Three gears on the outside of a steered wheel's leg need a grease-tight cover.

Datum: the wheel's axis, in the leg's flat outer face. Straight above it lie the other two axes, at 93.75 and 148.75 mm. The gears' outside diameters are 125, 72.5 and 47.5 mm, from the bottom up. The wheel's shaft end stands 26 mm out from the face and nothing else under the cover stands farther. The face is 144 mm wide and runs from 68 mm below the axis to 199 above. Screw heads are sunk in it: four M6 in 11 mm recesses, 29 mm to either side of the small gear's axis and 29 above and below it, and four M10 in 17.5 mm recesses, 58 mm to either side, 98 and 158 above the wheel's axis. A ring gear lies on the leg's top, turns with it and overhangs the face by up to 42.5 mm.

The leg turns about a vertical axis 60 mm behind the face. Fixed parts leave a circle of 116 mm radius about it. The floor is 90 mm below the wheel's axis. The case carries no load but may get knocked. It comes off for service. Make 300 a year.

Swing room is tight, so the case should follow the gears and be thin. At 300 a year a casting pattern and its machining gain little, and I mill it from 30 mm aluminium 6061-T6.

Three overlapping round pockets, 65, 40 and 28 mm in radius, clear the gears by 2.5 mm or more and hold little spare grease. They are 27 mm deep, which clears the shaft end by 1 mm and leaves a 3 mm cover. The thinnest side wall is also 3 mm, beside the largest gear.

Outside, the case is 136 mm wide at the bottom and tapers toward the small gear. It ends 3 mm below the ring gear. A 3 mm chamfer round the outer edge brings the swing from 113 to 111 mm, 5 inside the limit. It also thins the corner between side wall and cover, beside the largest gear, to 2.1 mm. Five M5 screws sit in recesses, so no head stands out. The flat rim takes liquid gasket. Some of the leg's screw recesses cut into the joint from its outer edge or from the pockets, but at least 7 mm of unbroken face is left beside each.

The model, in OpenSCAD:

```openscad
// Gear case. Packed with grease and set on liquid gasket.
// Its origin lies on the wheel's axis, in its joint face; x is up.

$fn = 180;
eps = 0.01;

BOLT_D = 5;
CLEAR = 5.5;
COUNTERBORE = 10;
DECK_Z = 335;
WHEEL_D = 180;
WHEEL_Z = WHEEL_D / 2;
MODULE = 2.5;
GEAR_W = 20;
WHEEL_TEETH = 48;
IDLER_TEETH = 27;
PINION_TEETH = 17;
IDLER_UP = MODULE * (WHEEL_TEETH + IDLER_TEETH) / 2;  // above the wheel's axis
PINION_UP = IDLER_UP + MODULE * (IDLER_TEETH + PINION_TEETH) / 2;
CASE_HALF = 68;
CASE_T = 30;
CASE_WALL = 3;
SLEW_T = 25;
SLEW_SEAT = 2;
SLEW_Z = DECK_Z + SLEW_SEAT - SLEW_T;
RING_Z = SLEW_Z - 3 - GEAR_W;
LEG_TOP = RING_Z - WHEEL_Z;
CASE_BEVEL = 3;
CASE_BOLTS = [[-56, -55], [56, -55], [-52, 68], [52, 68], [0, 186]];
CASE_ROOMS = [[0, 65], [IDLER_UP, 40], [PINION_UP, 28]];  // height and radius of the room for each gear
CASE_EDGE = [[CASE_HALF, -CASE_HALF, 16], [CASE_HALF, 70, 30], [26, LEG_TOP - 3, 14]];

// A whole outline from its right half.
function mirrored(half) = concat(
    half,
    [for (i = [len(half) - 1 : -1 : 0]) [-half[i][0], half[i][1], half[i][2]]]
);

function unit(v) = v / norm(v);
function spot(p) = [p[1], p[0]];

// Centre of the arc that rounds corner k of an outline.
function arc_centre(points, k) =
    let (
        n = len(points),
        here = spot(points[k]),
        back = unit(spot(points[(k + n - 1) % n]) - here),
        on = unit(spot(points[(k + 1) % n]) - here),
        half = acos(back * on) / 2
    )
    here + unit(back + on) * points[k][2] / sin(half);

// A convex plate with rounded corners and a bevelled top edge.
module bevelled_plate(points, t, bevel) {
    hull()
        for (k = [0 : len(points) - 1])
            translate(arc_centre(points, k)) {
                r = points[k][2];
                cylinder(r = r, h = t - bevel);
                translate([0, 0, t - bevel])
                    cylinder(r1 = r, r2 = r - bevel, h = bevel);
            }
}

// A through hole for ISO 4762, its head sunk into the top face.
module recessed(t) {
    translate([0, 0, -eps])
        cylinder(d = CLEAR, h = t + 2 * eps);
    translate([0, 0, t - BOLT_D - 0.5])
        cylinder(d = COUNTERBORE, h = BOLT_D + 0.5 + eps);
}

difference() {
    bevelled_plate(mirrored(CASE_EDGE), CASE_T, CASE_BEVEL);

    for (room = CASE_ROOMS)
        translate([room[0], 0, -eps])
            cylinder(r = room[1], h = CASE_T - CASE_WALL + eps);

    for (p = CASE_BOLTS)
        translate([p[1], p[0], 0])
            recessed(CASE_T);
}
```
